- Divides the column of a fruit peeler into a wet side (y negative), with the knife's feed, and a dry side with 220 V switchgear.
- Datum: x forward from the column's open rear, y from the centreline, z up from the deck.
- Closes against the column's front at x = 258, the deck at z = 0 and the top plate at z = 636.
- Two limit switches with M12 necks at x = 95, z = 139.3 and 550.7. Each roller stands 27 mm out from its mounting face and must be pressed 2 mm by a carriage face at y = −75.
- Two rear covers meet on it: the dry one by M5 screws at y = −13, z = 40, 295 and 596; the wash cover by M5 wing nuts at y = −37, z = 40 and 596.
- A cover switch, M4 at y = −33, z = 279 and 357, senses a magnet across the wall.
- 200 a year; washed daily.

The limit switches place the wall. Their mounting face must be 27 − 2 = 25 mm from the carriage face at y = −75, so the wet face is at y = −50.

At the rear the sheet turns into a lip, 48 mm wide, toward the dry side. It gives both covers something to close on and carries the cover switch. One bend makes wall and lip in one piece, with no joint between them for juice to pass.

The material is 2 mm 304, laser cut, folded and welded in along its edges. It is not magnetic enough to hide the magnet, so the switch senses through it and needs no opening.

Two millimetres holds only two and a half turns of M5 thread. The lip therefore has 6.4 mm holes for clinch nuts, and 5 and 4 mm holes for clinch studs. The switch necks pass through 12.5 mm holes.

CAD program (OpenSCAD, mm):

```openscad
// Baffle.

$fn = 96;

sheet = 2;
plate = 4;
deck_z = 365;
col_d = 260;
top_z = 1005;
col_h = top_z - plate - deck_z;
wall_x = col_d - sheet;
lip_zs = [405, 660, 961];
baffle_y = -50;
baffle_lip = 48;  // its lip carries both rear covers
wet_lip_y = -37;
dry_lip_y = -13;
guard_w = 25;
guard_z = 683;
guard_pitch = 78;
guard_stud_d = 4;
guard_gap = 7;  // face to face; the cover floats 1.5 on its studs, and the switch is sure to close at 10
guard_y = baffle_y + sheet / 2 + (guard_gap + guard_w) / 2;
guard_zs = [guard_z - guard_pitch / 2, guard_z + guard_pitch / 2];
screw_x = 95;
stroke = 400;
carriage_z = 500;
carriage_t = 20;
switch_hole = 12.5;
ramp_h = 2.5;
ramp_angle = 30;
ramp_l = ramp_h / tan(ramp_angle);
switch_zs = [carriage_z + ramp_l, carriage_z + carriage_t - ramp_l + stroke];
CLINCH = [6.4, 8.7, 2];  // M5: shank, body, height
clinch_stud_d = 5;
eps = 0.01;

function bend(r, from, to, steps = 24) = [
    for (i = [0 : steps])
        let (a = from + (to - from) * i / steps)
            [2 * sheet + r * cos(a), baffle_y + 2 * sheet + r * sin(a)]
];

module profile() {
    polygon(concat(
        [[wall_x, baffle_y]],
        bend(2 * sheet, 270, 180),
        [[0, baffle_y + baffle_lip], [sheet, baffle_y + baffle_lip]],
        bend(sheet, 180, 270),
        [[wall_x, baffle_y + sheet]]
    ));
}

module wall_hole(x, z, d) {
    translate([x, baffle_y - eps, z - deck_z])
        rotate([-90, 0, 0])
            cylinder(d = d, h = sheet + 2 * eps);
}

module lip_hole(y, z, d) {
    translate([-eps, y, z - deck_z])
        rotate([0, 90, 0])
            cylinder(d = d, h = sheet + 2 * eps);
}

difference() {
    linear_extrude(height = col_h) profile();

    for (z = switch_zs) wall_hole(screw_x, z, switch_hole);

    for (z = lip_zs) lip_hole(dry_lip_y, z, CLINCH[0]);
    for (z = [lip_zs[0], lip_zs[2]]) lip_hole(wet_lip_y, z, clinch_stud_d);
    for (z = guard_zs) lip_hole(guard_y, z, guard_stud_d);
}
```
